- Holds one end of a roller that carries the empty return run of a conveyor belt, behind a frame beam.
- Datum: the beam's upper rear edge, taken as sharp. Its rear face goes down 120 from there. The beam's corners are rounded to a radius of 24, so the face is flat only from 24 to 96 below the datum.
- Roller axis: 90 behind and 6 below the datum.
- The roller's end face lies 660 from the machine's middle. An M16 screw enters it from outside.
- The conveyor's side plate passes above, in the same plane as this part, with its lower edge 10 above the datum.
- Load: half of a 19 kg roller and 22 kg of belt, always downward.
- Wet grit falls on it.
- Needed: 80 a year, two to a machine.

The load is only 0.2 kN, so the room decides the shape. The bracket is a flat piece of 6 mm S355, cut to outline and welded by its front edge to the beam.

Its top edge stops 8 above the beam, 2 mm short of the conveyor's side plate. The roller's axis lies just 14 below that edge. A closed 18 mm hole would leave 5 mm of steel over it, which adds nothing, because the belt always presses down. So the hole is opened upward into a slot.

The root reaches 96 down the beam's face, to the end of its flat, and the lower edge rises towards the free end. The weld is 72 long, because the beam's upper corner curves away from the plate above that. Under the slot 42 mm of plate remain, far more than the load needs. The two free corners at the rear are rounded.

The part in CadQuery (millimetres):

```python
"""Roller bracket.

x points to the rear and z up. The datum, the beam's upper rear edge, lies at x = 950, z = 400; y = 0 is the middle of the plate's thickness.
"""

import math
import cadquery as cq


def polar(radius, angle, centre=(0, 0)):
    return (centre[0] + radius * math.cos(math.radians(angle)), centre[1] + radius * math.sin(math.radians(angle)))


def run_normal(a, b):
    """The angle of the outward normal of a belt that runs counter-clockwise from wheel a to wheel b, each (u, v, radius)."""
    return math.degrees(math.atan2(b[1] - a[1], b[0] - a[0]) - math.acos((a[2] - b[2]) / math.dist(a[:2], b[:2])))


def beside_run(a, b, along, out):
    """A spot outside that run."""
    return polar(along, run_normal(a, b) + 90, polar(a[2] + out, run_normal(a, b), a))


FREE_M16 = 18
AXLE_TOP = 400
AXLE_XS = (-700, 800)
AXLE_BEAM_SECTION = (300, 120, 12)
CONVEYOR_T = 6
BELT_T = 10
DRUM_D = 324
TAIL_DRUM = (2640, 620)
BEND_ROLLER, BEND_ROLLER_D = (-900, 512), 108
RETURN_ROLLER_REACH = 1940
AXLE_REAR = AXLE_XS[1] + AXLE_BEAM_SECTION[0] / 2
ROLLER_BRACKET_OUTLINE = [(0, -96), (130, -40), (130, 8), (0, 8)]


# carries the rear return roller behind the axle beam
x, z = beside_run(
    (*BEND_ROLLER, BEND_ROLLER_D / 2),
    (*TAIL_DRUM, DRUM_D / 2),
    RETURN_ROLLER_REACH,
    BELT_T + BEND_ROLLER_D / 2,
)

plate = (
    cq.Workplane("XZ", origin=(AXLE_REAR, 0, AXLE_TOP))
    .polyline(ROLLER_BRACKET_OUTLINE)
    .close()
    .extrude(CONVEYOR_T / 2, both=True)
)
plate = plate.faces(">X").edges("<Z").fillet(15)
plate = plate.faces(">X").edges(">Z").fillet(6)

# open-topped slot for the M16 screw in the roller's end
r = FREE_M16 / 2
slot = (
    cq.Workplane("XZ", origin=(x, 0, z))
    .moveTo(-r, 0)
    .threePointArc((0, -r), (r, 0))
    .lineTo(r, FREE_M16)
    .lineTo(-r, FREE_M16)
    .close()
    .extrude(CONVEYOR_T, both=True)
)

result = plate.cut(slot)
```
